This cover closes the top of a tractor's rear case and carries the 50 mm rockshaft of its hitch, which pulls upward with up to 66 kN; 100 are needed a year. From the case's top face, the centre line and the rear axle, the shaft lies 80 mm up and 160 mm back in two bought bushes, 55 mm outside and 30 long, with the lift arms' inner faces 193 mm out and 5 mm collars inside them. The case has an opening 326 mm wide from 346 mm ahead to 192 behind, M10 holes 174 mm out at 310, 190 and 70 mm ahead and 50 behind, and M12 holes 174 mm out at 118 and 202 mm behind and 100 mm out at 202 behind; the seat needs M10 threads 110 mm out at 320 and 20 mm ahead, and three gear plungers 358 mm ahead, 88 to 124 mm to the left, must be covered.

A flat lid and a shaft housing have to be one stiff piece, so I cast them together. The shaft's pull puts the housing in tension, hence ductile iron.

The housing is hollow, with about 47 mm of metal at each end for a bush and a shaft seal. Both seats are bored in line. Six long M12 bolts run from its top, 130 mm above the joint, straight into the case, so the pull doesn't bend the lid. The shaft lies midway between the bolt rows at 118 and 202 mm. Each row takes 33 kN, and the two front bolts take 16.5 kN each.

The lid is 20 mm thick at its rim and relieved by 6 mm inside, which leaves 14 mm of thread for the seat's screws. The front rim stays solid over the plungers. Joint, top and the faces round the bores are milled; the remaining outside keeps its draft.

The housing's ends lean with the draft. Left as cast, they would clear the 5 mm collars by only 0.5 mm at the nearest point; a sand casting this wide can stray by more, and the shaft would then jam. So each end is faced to 185 mm from the centre line, 76 mm wide round the bore. I ask the collars' designer to make them 7 mm long, which leaves 1 mm a side.

The hollow housing is open to the case, and bushes alone would let oil thrown up by the gears creep out. So each bore has a 58 mm counterbore from its outer end to 168 mm from the centre line, for a bought 50 x 58 x 4 mm shaft seal, pressed in to the floor. The bush is pressed in flush with that floor and reaches in to 138 mm, where the hollow begins. The seal then ends at 172 mm. The shaft keeps its full 50 mm out to 173 mm, where the run-out groove of its splines begins; a seal further out would have its lip over that groove. The seals go on over a thin sleeve, because the splines would cut their lips.

The model, in CadQuery:

```python
"""Lift cover. The origin lies on the ground under the rear axle, 840 below the case's top face; Z is up, the tractor faces -Y and its left is +X."""

import cadquery as cq

DRAFT = 1.1
STOCK = 3  # on cast faces that are machined
CLEAR = {3: 3.4, 4: 4.5, 5: 5.5, 6: 6.6, 8: 9, 10: 11, 12: 13.5, 16: 17.5, 20: 22}
CASE_FRONT = -370
CASE_REAR = 215
CASE_TOP = 840
CASE_HALF = 185
PAD_X = 193
COVER_BOLTS = [(x, y) for x in (-174, 174) for y in (-310, -190, -70, 50)]
COVER_T, COVER_TOP = 20, 970
HOUSING_BOLTS = [(side * x, y) for side in (-1, 1) for x, y in ((174, 118), (174, 202), (100, 202))]  # before and behind the rockshaft, which pulls up with 60 kN at the rated lift
ROCKSHAFT = (160, 920)
END_X, END_D = 185, 76  # the housing's ends, faced round the bores to clear the collars
SEAL_X, SEAL_D = 168, 58  # floor and diameter of the shaft seals' seats; the bushes end flush with the floor
SEAT_BOLTS = [(x, y) for x in (-110, 110) for y in (-320, -20)]


def oblong(half, y0, y1, r, z0, z1, draft):
    """A drafted block with rounded corners, widest at z0."""
    sketch = cq.Sketch().rect(2 * half, y1 - y0).vertices().fillet(r)
    return cq.Workplane("XY", origin=(0, (y0 + y1) / 2, z0)).placeSketch(sketch).extrude(z1 - z0, taper=draft)


def lift_cover_blank():
    flange = oblong(CASE_HALF + 5, CASE_FRONT, CASE_REAR + 4, 10, CASE_TOP - STOCK, CASE_TOP + COVER_T, 2)
    housing = oblong(CASE_HALF + 3, ROCKSHAFT[0] - 56, ROCKSHAFT[0] + 56, 12, CASE_TOP + COVER_T, COVER_TOP, DRAFT)
    return flange.union(housing)


def lift_cover_core():
    recess = oblong(155, CASE_FRONT + 30, CASE_REAR - 25, 20, CASE_TOP - STOCK, CASE_TOP + 6, 3)
    cavity = (
        cq.Workplane("XY", origin=(0, ROCKSHAFT[0] - 36, CASE_TOP - 25))
        .box(2 * 138, 36 + 29, ROCKSHAFT[1] + 34 - (CASE_TOP - 25), centered=(True, False, False))
        .edges()
        .fillet(20)
    )
    return recess.union(cavity)


def bore(d, start, end):
    return cq.Workplane("YZ", origin=(start, 0, 0)).center(*ROCKSHAFT).circle(d / 2).extrude(end - start)


def holes(d, centres, end):
    return cq.Workplane("XY", origin=(0, 0, CASE_TOP)).pushPoints(centres).circle(d / 2).extrude(end - CASE_TOP)


cover = lift_cover_blank().cut(lift_cover_core())
cover = cover.cut(cq.Workplane("XY", origin=(0, 0, CASE_TOP)).rect(1000, 1000).extrude(-2 * STOCK))
cover = cover.cut(bore(55, -PAD_X, PAD_X))
for side in (-1, 1):
    cover = cover.cut(bore(END_D, side * END_X, side * PAD_X))
    cover = cover.cut(bore(SEAL_D, side * SEAL_X, side * PAD_X))
cover = cover.cut(holes(CLEAR[10], COVER_BOLTS, CASE_TOP + COVER_T))
cover = cover.cut(holes(CLEAR[12], HOUSING_BOLTS, COVER_TOP))
cover = cover.cut(holes(10, SEAT_BOLTS, CASE_TOP + COVER_T))

result = cover
```
